When a robot carries its wet mop roller over a rug, something must catch the drips. This part swings under the roller then, and parks in front of it while it mops.

Angles are taken about the roller's axis: rearward 0°, up 90°, forward 180°, floor 270°.

1. Roller: 50 mm diameter. The hood round it has an inside radius of 28.5 mm.
2. The hood's end plates are 268.3 mm apart. Hood and plates are of glass-filled nylon.
3. A carrier at each end grips the part. Only the left one is geared, and turns it 100° between its two places; the right one is a plain hoop that the part takes along. The roller is lifted 12 mm off the floor first.
4. Parked, it must leave the spray at about 65° and the floor contact, 245° to 295°, free.
5. Closed, it must reach at least 40° to both sides of straight down without touching the gutter, which begins at 320°.
6. Water with mild detergent; 0.05 N m to turn it.
7. 200,000 a year.

The room is a ring only 3.5 mm deep, between the roller at 25 mm radius and the hood at 28.5 mm. A curved wall 2 mm thick, from 25.75 to 27.75 mm, leaves 0.75 mm of air on each side for wet pile and a little bowing.

The arc spans 93°. Parked it lies from 122° to 215°, clear of the spray and well above the floor. Turned by 100° it lies from 222° to 315°, so it reaches 48° and 45° to either side of straight down and stops 5° short of the gutter.

That holds at the geared end. The other end is turned through the wall itself, and an open section this thin twists easily: at 1.5 mm its torsion constant would be 43.4 × 1.5³ / 3 = 49 mm⁴. With a shear modulus of 800 MPa and the 0.05 N m of drag spread evenly along the part, the far end would lag by 25 × 267 / (800 × 49) = 0.17 rad, or 10°. There it would reach only 35° to the rear of straight down, 5° too little. At 2 mm the constant is 43.4 × 2³ / 3 = 116 mm⁴, so the lag is 25 × 267 / (800 × 116) = 0.072 rad, or 4°, and the reach 41°. I ask the carriers' designer for slots to suit, 2 mm wide, from 25.75 to 27.75 mm.

Nothing about the part changes along its length. I therefore extrude the section in ABS and saw it to 267 mm, which leaves 0.65 mm free at each end plate. The usual 0.2 mm would be too tight: warmed by 20 °C, ABS outgrows the nylon hood by about 0.3 mm over this length, and a saw cut may stray by as much again, against 0.4 mm in all. The carriers move with the wall as it grows, so they need room too: a jig sets them 267.4 mm apart over their outer faces when they are pressed on, which leaves them 0.9 mm between the end plates. A long moulding this thin would need draft and might warp. The carriers grip the plain ends, so the piece needs no holes or lugs, and water has no corner to sit in.

CAD program (CadQuery, mm):

```python
"""Mop shield, drawn parked: z runs along the roller's axis toward the robot's left, x points rearward and y up."""

import math
import cadquery as cq

PLAY = 0.65  # left free at each end, for heat and the saw cut


def polar(radius, angle):
    return (radius * math.cos(math.radians(angle)), radius * math.sin(math.radians(angle)))


def sector(plane, inner, outer, start, end):
    """Part of a ring, from one angle to another."""
    middle = (start + end) / 2
    return (
        plane.moveTo(*polar(outer, start))
        .threePointArc(polar(outer, middle), polar(outer, end))
        .lineTo(*polar(inner, end))
        .threePointArc(polar(inner, middle), polar(inner, start))
        .close()
    )


SHIELD_R = 25.75
SHIELD_T = 2  # a thinner wall lets the far end lag too much
SHIELD_ARC = (122, 215)
MOP_PLATES = (-134.3, 134)  # inner faces of the hood's end plates

shield = sector(
    cq.Workplane("XY", origin=(0, 0, MOP_PLATES[0] + PLAY)), SHIELD_R, SHIELD_R + SHIELD_T, *SHIELD_ARC
).extrude(MOP_PLATES[1] - MOP_PLATES[0] - 2 * PLAY)

result = shield
```
